- Joins an 8 mm hose to a water chiller's tank or to its pressure valve; one design for both places.
- Datum: the outer face that it stands on.
- Tank: 304 sheet, 1.2 mm thick, hole 8.2 mm; three places.
- Valve: brass body, hole 8.1 mm, at least 7 mm deep; one place.
- The joint is permanent and watertight.
- Hose: 8 mm bore, 14 outside, pushed on 20 mm and held by an ear clamp 7 mm wide.
- Up to 1.5 bar if a hose is blocked; water with glycol, 5 to 40 °C.
- 1600 a year.

Three of the four go into stainless sheet, so 304 is the natural choice: it TIG welds to the tank and can be silver brazed into brass.

A spigot 8 mm across and 3 mm long centres the nipple in either hole. It passes right through the tank's sheet, and it stays shallow in the valve. A collar 12 across and 2 thick stands on the face, covers the hole's edge by 1.9 mm all round, and gives the weld or braze something to run along.

The tail is 28 mm long. The hose covers its last 20 mm and so stops 8 mm from the face. The barb, 9 mm across, begins 22 mm out, and the clamp goes behind it, where the hose can't slip off over it. The tip narrows to 7.6 to start the hose.

The bore is 6 mm, which leaves 1 mm of wall under the clamp. All of this is turned from bar in one chucking.

The part in build123d (millimetres):

```python
"""Small nipple."""

from build123d import *

HOSE_13 = (13, 19)
HOSE_8 = (8, 14)
TAIL = 28
NIPPLE_COLLAR, NIPPLE_SPIGOT = 2, 3  # the collar's thickness, which is also its width round the tail; the spigot's length


def turned(*profile):
    """A solid of revolution from (diameter, z)."""
    with BuildPart() as part:
        with BuildSketch(Plane.XZ):
            Polygon(*[(d / 2, z) for d, z in profile], align=None)
        revolve(axis=Axis.Z)
    return part.part


def ring(bore, d, start, end):
    return turned((bore, start), (d, start), (d, end), (bore, end))


def tail(hose, root, way=1):
    """The outside of a barbed hose tail, from root to tip."""
    d = hose[0]
    return [(d, root), (d, root + way * (TAIL - 6)), (d + 1, root + way * (TAIL - 6)), (d + 1, root + way * (TAIL - 5)), (d - 0.4, root + way * TAIL)]


def waterway(hose):
    return 10 if hose == HOSE_13 else 6


def barb(hose):
    return turned((waterway(hose), 0), *tail(hose, 0), (waterway(hose), TAIL))


hose = HOSE_8
spigot = NIPPLE_SPIGOT

with BuildPart() as part:
    add(barb(hose))
    add(ring(waterway(hose), hose[0] + 2 * NIPPLE_COLLAR, 0, NIPPLE_COLLAR))
    add(ring(waterway(hose), hose[0], -spigot, 0))

result = part.part
```
